- Stiffens a split stub axle after a wheel has been snapped onto it, and stops the snap from opening again. Datum: bottom of the axle's slot, wheel axis; mm.
- Slot: 4.2 wide, level, 41 deep, right across the axle; room for 37 across at its bottom.
- Two M2 × 8 screws at 12 either side of the axis hold the axle, heads 3.8 across. They go in through the slot and pass a 2 mm web below it, then need 4 of thread.
- The wheel's outer bearing land begins 32 above the slot's bottom.
- The wheel pushes one half of the axle toward the other with up to 42 N.
- Must come out again for service.
- 200 a year.

The axle's halves close only if the slot closes, so a plain blade that fills it is enough. At 4 mm thick it has 0.1 mm of play a side: it slides in by hand, and the halves can hardly move.

It is 32 mm tall and so reaches up to the outer bearing land. A short one would leave the ends of the halves free to bend.

The screws that hold the axle hold the blade too, so it needs no fastener of its own. Two ears lie under their heads. They are 2 mm thick, because 8 − 2 − 2 leaves just the 4 mm of thread required. Above the ears the blade narrows to 19.2 mm, which clears the screw heads by 0.5 mm and lets a driver in.

It is PETG and printed flat, so the layers run along blade and ears and a tightened screw is less likely to split an ear off. The lower edges are bevelled 0.3 mm to find the slot.

The model, in OpenSCAD:

```openscad
// Hub lock. A blade deep in the hub's slot, under both hub screws

$fn = 96;
eps = 0.01;

SMALL_LEAD_IN = 0.3;
HUB_SCREW_Y = 12;
LOCK_T = 4;
LOCK_H = 32;
LOCK_EAR = 2;
LOCK_HOLE = 2.2;
M2_CLEAR = 2.4;
M2_INSERT = 3;

blade = HUB_SCREW_Y - M2_CLEAR;
ear = HUB_SCREW_Y + M2_INSERT;
blade_r = 2;

// The blade with its rounded top corners, standing on the two ears
module outline() {
    translate([-ear, 0]) square([2 * ear, LOCK_EAR]);
    hull() {
        translate([-blade, 0]) square([2 * blade, LOCK_EAR]);
        for (side = [-1, 1])
            translate([side * (blade - blade_r), LOCK_H - blade_r]) circle(blade_r);
    }
}

// Across the thickness, with a lead-in along both bottom edges
module section() {
    foot = LOCK_T / 2 - SMALL_LEAD_IN - eps;
    polygon([
        [-foot, -eps], [foot, -eps],
        [LOCK_T / 2, SMALL_LEAD_IN], [LOCK_T / 2, LOCK_H + eps],
        [-LOCK_T / 2, LOCK_H + eps], [-LOCK_T / 2, SMALL_LEAD_IN]
    ]);
}

module lock() {
    difference() {
        intersection() {
            rotate([90, 0, 0])
                linear_extrude(LOCK_T + 2, center = true) outline();
            rotate([90, 0, 90])
                linear_extrude(2 * ear + 2, center = true) section();
        }
        for (side = [-1, 1])
            translate([side * HUB_SCREW_Y, 0, -eps])
                cylinder(d = LOCK_HOLE, h = LOCK_EAR + 2 * eps);
    }
}

lock();
```
